We need 50,000 output shafts a year for a small servo, each carrying the last gear wheel and the user's horn, at 0.216 N m stalled, a third of that for long, and 21.6 N sideways at the tip. Heights in mm from the lower bearing's underside: that bearing, 7 outside and 2 wide, sits inside the shaft's end; an upper one, 6 bore and 2.5 wide, starts at 8.2; the housing's top is at 11.6, and above it horns need 3 of full 25-tooth spline, 5.9 across, with an M3 screw. A 12-tooth pinion of module 0.3, shifted +0.4, stands 7.95 away with teeth from 1.6 to 6.05, and carries an 11.46 wheel from 6.05 to 7.25; a sensor coupling, a disc 6.06 across and 1.1 thick, presses in with its top at 4.9, keyed by a 1.2 x 4 radial stop pin at 4.6 that reaches 6.2 from the axis.

The centres fix 2 x 7.95 / 0.3 - 12 = 41 teeth. At stall they carry 216 / 6.15 = 35 N, about 1,140 MPa of contact stress on the 2.2 mm of full face in mesh. Pre-hardened 42CrMo4 bar takes that and needs no hardening afterwards to distort the bearing fits. The piece is turned, hobbed, broached, cross-drilled and nickel-plated.

- Neck: the neighbour's wheel comes within 2.22 mm of the axis, so the shaft narrows to 4 mm there. Torsion is 17 MPa, and bending adds about as much.
- Fits: a 5.992 mm journal and a 7.008 mm seat slide on their bearings. A collar stops 0.1 mm under the upper one.
- Spline: it ends in a groove 0.7 mm wide, where the broach's chips break off. The M3 thread is 4.5 mm deep.
- Hub: 9.6 mm across, below the teeth's root, so the hob runs out. It grips the stop pin over 1.8 mm.

CAD program (CadQuery, mm):

```python
"""Output gear."""

import math
import cadquery as cq

LEAD_IN = 0.3


class Gear:
    """Involute spur teeth."""

    module, pressure = 0.3, 20

    def __init__(self, teeth, shift, backlash=0):
        self.teeth, self.shift, self.backlash = teeth, shift, backlash

    @property
    def pitch_d(self):
        return self.module * self.teeth

    @property
    def tip_d(self):
        return self.pitch_d + 2 * self.module * (1 + self.shift)

    @property
    def root_d(self):
        return self.pitch_d - 2 * self.module * (1.25 - self.shift)

    @property
    def base_d(self):
        return self.pitch_d * math.cos(math.radians(self.pressure))

    def flank(self, d):
        """The angle, at diameter d, of the upper flank of the tooth that stands on +x."""
        pressure, roll = math.radians(self.pressure), math.acos(min(self.base_d / d, 1))
        thickness = self.module * (math.pi / 2 + 2 * self.shift * math.tan(pressure)) - self.backlash
        return thickness / self.pitch_d + math.tan(pressure) - pressure - math.tan(roll) + roll


SHIFT, BACKLASH = 0.4, 0.03
OUTPUT_WHEEL = Gear(41, -SHIFT, BACKLASH)
TOOTH_BREAK = 0.1
SPLINE_TEETH, SPLINE_D, SPLINE_ROOT_D, SPLINE_LAND = 25, 5.9, 5.3, 0.16
SPLINE_TIP_Z, SPLINE_L, SPLINE_END_D, SPLINE_CHAMFER_H = 34.7, 4.3, 5.1, 0.55
CHIP_GROOVE_D, CHIP_GROOVE_W = 5.2, 0.7  # the spline's broach ends in it
HORN_SCREW, HORN_PITCH, HORN_MOUTH, HORN_THREAD_L, HORN_HOLE_L, HORN_POINT_L = 3, 0.5, 3.5, 4.5, 6, 0.45
OUTPUT_Z, SKIRT_D, SKIRT_H, SKIRT_BREAK, OUTPUT_W = 19.2, 8.8, 1.5, 0.2, 2.4
HUB_D, HUB_H, NECK_D, NECK_H, COLLAR_D, COLLAR_H = 9.6, 1.7, 4, 2, 6.8, 0.5
RECESS_D, RECESS_H = 6, 2.9  # for the sensor coupling, above the lower bearing
STOP_PIN_D, STOP_PIN_L, STOP_PIN_REACH, STOP_PIN_RISE = 1.2, 4, 6.2, 0.7
OUTPUT_H = SPLINE_TIP_Z - OUTPUT_Z
WHEEL_TOP = SKIRT_H + OUTPUT_W
HUB_TOP = WHEEL_TOP + HUB_H
NECK_TOP = HUB_TOP + NECK_H
COLLAR_TOP = NECK_TOP + COLLAR_H
STOP_PIN_H = WHEEL_TOP + STOP_PIN_RISE
STOP_HOLE_L = HUB_D / 2 - STOP_PIN_REACH + STOP_PIN_L
UPPER_BORE, LOWER_OUTSIDE, LOWER_WIDTH = 6, 7, 2
BEARING_PLAY = 0.008
JOURNAL_D, LOWER_SEAT_D = UPPER_BORE - BEARING_PLAY, LOWER_OUTSIDE + BEARING_PLAY


def polar(d, angle):
    """The point at diameter d and an angle in radians."""
    return (d / 2 * math.cos(angle), d / 2 * math.sin(angle))


def teeth_outline(sketch, gear, tip_d):
    """Draws a gear's section on a workplane, with a tooth on +x; tip_d tops the teeth."""
    pitch, start_d = 2 * math.pi / gear.teeth, gear.base_d
    flank = [(d, gear.flank(d)) for d in (start_d + (tip_d - start_d) * (k / 5) ** 1.5 for k in range(6))]
    foot = flank[0][1]
    sketch = sketch.moveTo(*polar(gear.root_d, -foot))
    for k in range(gear.teeth):
        middle = k * pitch
        lower = [polar(d, middle - angle) for d, angle in flank]
        upper = [polar(d, middle + angle) for d, angle in flank]
        sketch = (
            sketch.lineTo(*lower[0])
            .spline(lower[1:], includeCurrent=True)
            .threePointArc(polar(tip_d, middle), upper[-1])
            .spline(upper[-2::-1], includeCurrent=True)
            .lineTo(*polar(gear.root_d, middle + foot))
            .threePointArc(polar(gear.root_d, middle + pitch / 2), polar(gear.root_d, middle + pitch - foot))
        )
    return sketch.close()


def half_section(points):
    """Half of a turned piece's section, from (diameter, height) points."""
    return cq.Workplane("XZ").polyline([(d / 2, z) for d, z in points]).close()


def output_profile():
    """The output gear's turned outside, from the skirt's end to the spline's tip."""
    spline_z = OUTPUT_H - SPLINE_L
    groove_z = spline_z - CHIP_GROOVE_W
    return [(SKIRT_D - 2 * SKIRT_BREAK, 0), (SKIRT_D, SKIRT_BREAK), (SKIRT_D, SKIRT_H),
            (OUTPUT_WHEEL.tip_d - 2 * TOOTH_BREAK, SKIRT_H), (OUTPUT_WHEEL.tip_d, SKIRT_H + TOOTH_BREAK),
            (OUTPUT_WHEEL.tip_d, WHEEL_TOP - TOOTH_BREAK), (OUTPUT_WHEEL.tip_d - 2 * TOOTH_BREAK, WHEEL_TOP),
            (HUB_D, WHEEL_TOP), (HUB_D, HUB_TOP), (NECK_D, HUB_TOP), (NECK_D, NECK_TOP), (COLLAR_D, NECK_TOP), (COLLAR_D, COLLAR_TOP),
            (JOURNAL_D, COLLAR_TOP), (JOURNAL_D, groove_z - LEAD_IN), (JOURNAL_D - LEAD_IN, groove_z), (CHIP_GROOVE_D, groove_z), (CHIP_GROOVE_D, spline_z),
            (SPLINE_D, spline_z), (SPLINE_D, OUTPUT_H - SPLINE_CHAMFER_H), (SPLINE_END_D, OUTPUT_H)]


def spline_outline():
    """Straight-flanked serrations, with a tooth on +x."""
    pitch, land, floor = 2 * math.pi / SPLINE_TEETH, SPLINE_LAND / SPLINE_D, SPLINE_LAND / 2 / SPLINE_ROOT_D
    tooth = ((SPLINE_D + 0.01, -land), (SPLINE_D + 0.01, land), (SPLINE_ROOT_D, pitch / 2 - floor), (SPLINE_ROOT_D, pitch / 2 + floor))
    return [polar(d, k * pitch + angle) for k in range(SPLINE_TEETH) for d, angle in tooth]


def output_seat():
    """The output gear's hollow from the skirt's end: the lower bearing's seat, then the sensor coupling's recess."""
    roof = LOWER_WIDTH + RECESS_H
    return [(LOWER_SEAT_D + LEAD_IN, 0), (LOWER_SEAT_D, LEAD_IN), (LOWER_SEAT_D, LOWER_WIDTH), (RECESS_D, LOWER_WIDTH), (RECESS_D, roof), (0, roof)]


# Turned blank: skirt, wheel, hub, the neck that the neighbour's wheel passes, collar, journal and spline
mouth = [(HORN_MOUTH, OUTPUT_H), (HORN_SCREW, OUTPUT_H - (HORN_MOUTH - HORN_SCREW) / 2), (HORN_SCREW, OUTPUT_H - HORN_THREAD_L),
         (HORN_SCREW - HORN_PITCH, OUTPUT_H - HORN_THREAD_L), (HORN_SCREW - HORN_PITCH, OUTPUT_H - HORN_HOLE_L), (0, OUTPUT_H - HORN_HOLE_L - HORN_POINT_L)]
blank = half_section(output_profile() + mouth + output_seat()[::-1]).revolve(360, (0, 0, 0), (0, 1, 0))

# Tooth spaces of the wheel
tooth_spaces = teeth_outline(
    cq.Workplane("XY", origin=(0, 0, SKIRT_H)).circle(OUTPUT_WHEEL.tip_d), OUTPUT_WHEEL, OUTPUT_WHEEL.tip_d + 0.05
).extrude(OUTPUT_W)

# Grooves of the spline
grooves = (
    cq.Workplane("XY", origin=(0, 0, OUTPUT_H))
    .circle(SPLINE_D)
    .polyline(spline_outline())
    .close()
    .extrude(-SPLINE_L)
)

# The stop pin's hole, which runs into the recess
stop_hole = cq.Workplane("YZ", origin=(-HUB_D / 2, 0, STOP_PIN_H)).circle(STOP_PIN_D / 2).extrude(STOP_HOLE_L)

result = blank.cut(tooth_spaces).cut(grooves).cut(stop_hole)
```
